- Closes the bottom of a machine cabinet against dust and keeps dropped screws inside.
- The opening is 1,600 mm wide and 777 mm deep, between 50 mm wide rails whose tops are level.
- The panel lies on the rails and is welded to them.
- A post stands outside each corner of the opening, with one edge right at that corner.
- Another 50 mm square post stands on the middle of the front rail and fills its width.
- It carries nothing but its own weight and what falls on it. The electrical gear hangs elsewhere.
- Welded frames vary by a few millimetres.
- One per machine, 100 a year.

Since nothing stands on it, 1 mm DC01 sheet is enough. It is laser-cut and stays flat, with no bends.

It laps each rail by 15 mm, which gives room for stitch welds and for the frame's scatter. That makes it 1,630 x 807 mm overall. A plain rectangle of that size would run into the corner posts, so each corner has a 20 x 20 mm notch that stays 5 mm clear of the opening's corner both ways.

The post in the middle of the front rail gets a notch 60 mm wide, again with 5 mm on each side. The panel can then be dropped into place without trimming, even when the frame has pulled in the weld. The notches leave openings at the posts: 5 x 5 mm at each corner and 60 x 5 mm at the middle post. If the panel lies 5 mm to the rear, the long one is 10 mm wide, and an M4 screw with a 7.6 mm head would fall through. So five strips of the same sheet, each 80 x 20 mm, cover the openings. They are cut as loose pieces. Once the panel is welded, they are laid on it and tacked over the openings: one centred against the middle post, and one at each corner with its own corner touching the post's edge. Over a 10 mm opening, a strip still laps the panel by 20 - 10 = 10 mm. The program shows the strips in place.

CAD program (FreeCAD, mm):

```python
"""Floor panel."""

import FreeCAD as App
import Part
from FreeCAD import Vector

TUBE = 50
HALF = TUBE / 2
WIDTH, DEPTH, LEDGE_DEPTH = 1700, 1285, 408
TABLE_DEPTH = DEPTH - LEDGE_DEPTH
INNER_X = WIDTH / 2 - TUBE
FLOOR_T = 1
SHEET_LAP = 15
STRIP = (80, 20)  # covers the opening that a notch leaves at its post


def centred(w, h, r=0, x=0, y=0, z=0):
    """A sheet of thickness FLOOR_T centred on (x, y), with corner radius r."""
    sheet = Part.makeBox(w, h, FLOOR_T, Vector(x - w / 2, y - h / 2, z))
    if r:
        corners = [e for e in sheet.Edges if e.BoundBox.ZLength > FLOOR_T / 2]
        sheet = sheet.makeFillet(r, corners)
    return sheet


y = TABLE_DEPTH / 2 - TUBE
floor = centred(2 * (INNER_X + SHEET_LAP), 2 * y - 10, 2)
floor = floor.fuse(centred(2 * INNER_X - 10, 2 * (y + SHEET_LAP), 2)).removeSplitter()
floor = floor.cut(centred(TUBE + 10, TUBE + 10, 4, y=-y - HALF))
corner_x, strip_y = INNER_X - STRIP[0] / 2, y - STRIP[1] / 2
strips = []
for x, s in ((0, -1), (-corner_x, -1), (corner_x, -1), (-corner_x, 1), (corner_x, 1)):  # loose strips, tacked on once the panel is welded
    strips.append(centred(*STRIP, x=x, y=s * strip_y, z=FLOOR_T))

result = floor.multiFuse(strips).removeSplitter()
Part.show(result)
```
